A throwaway cargo box for a drone has a folded trough as its body: floor and two sides, 430 mm long, 267 mm wide inside and 248.5 mm high above its floor. This part closes one end, flush with the trough's edges. A separate lid drops over the top from outside. Parcels may push outward against the end with up to 300 N. The box should cost very little, and is put together by hand at a bench. Eighty ends a year.

Cost and throwing away point to 1.5 mm card, cut by laser and folded over a form, so there is no cutting die to buy for 80 pieces.

The panel is 267 x 248.5 mm and fits inside the trough. Three 25 mm tabs, one at the bottom and one at each side, fold inward and are glued to the floor and sides. Their flat parts give about 16,000 mm² of glue. A 300 N push then shears it at only 0.02 MPa.

A single layer of card is too weak for that push. The panel's top edge is free, so there the load must be carried from side to side. Spread evenly, 300 N gives 300 x 267 / 8 = 10,000 N mm, or about 107 MPa in 1.5 mm card, which breaks at some 20 to 40 MPa. So three more layers of the same card, each 260 x 245 mm and level with the top edge, lie inside the panel between the tabs, glued over their whole faces. At 6 mm thick the stress falls to about 7 MPa. The layers take 4.5 mm of the box's inside length at this end.

The tabs stop 6 mm short of the lower corners, so the folds do not run into each other. The top edge has no tab, which keeps the opening clear for parcels and lid.

The model, in CadQuery:

```python
"""Box end."""

import cadquery as cq

RELIEF = 3
BOX_W = 270
BOX_H = 250
CARD_T = 1.5
TAB_W = 25
LAYERS, LAYER_H, LAYER_W = 3, 245, 260  # glued inside the panel, 0.5 clear of the folds


def channel(plane, width, height, t, r):
    """The section of a sheet with two upturned edges, standing on its outside."""
    return (
        cq.Workplane(plane)
        .moveTo(-width / 2, height)
        .lineTo(-width / 2, r + t)
        .tangentArcPoint((r + t, -r - t))
        .lineTo(width / 2 - r - t, 0)
        .tangentArcPoint((r + t, r + t))
        .lineTo(width / 2, height)
        .lineTo(width / 2 - t, height)
        .lineTo(width / 2 - t, r + t)
        .tangentArcPoint((-r, -r))
        .lineTo(-width / 2 + t + r, t)
        .tangentArcPoint((-r, r))
        .lineTo(-width / 2 + t, height)
        .close()
    )


END_W, END_H = BOX_W - 2 * CARD_T, BOX_H - CARD_T

# It lies on its outer face here, with its bottom tab at -x.
end = (
    channel("XZ", 2 * END_H, TAB_W, CARD_T, CARD_T)
    .extrude(END_W / 2 - 2 * CARD_T - RELIEF, both=True)
    .cut(cq.Workplane("XY").box(2 * END_H, 2 * END_W, 2 * TAB_W, centered=(False, True, True)))
)
end = end.union(
    channel("YZ", END_W, TAB_W, CARD_T, CARD_T).extrude(2 * CARD_T + RELIEF - END_H)
)
# The added layers carry the parcels' push from side to side.
end = end.union(
    cq.Workplane("XY")
    .box(LAYER_H, LAYER_W, LAYERS * CARD_T, centered=(False, True, False))
    .translate((-LAYER_H, 0, CARD_T))
)

result = end
```
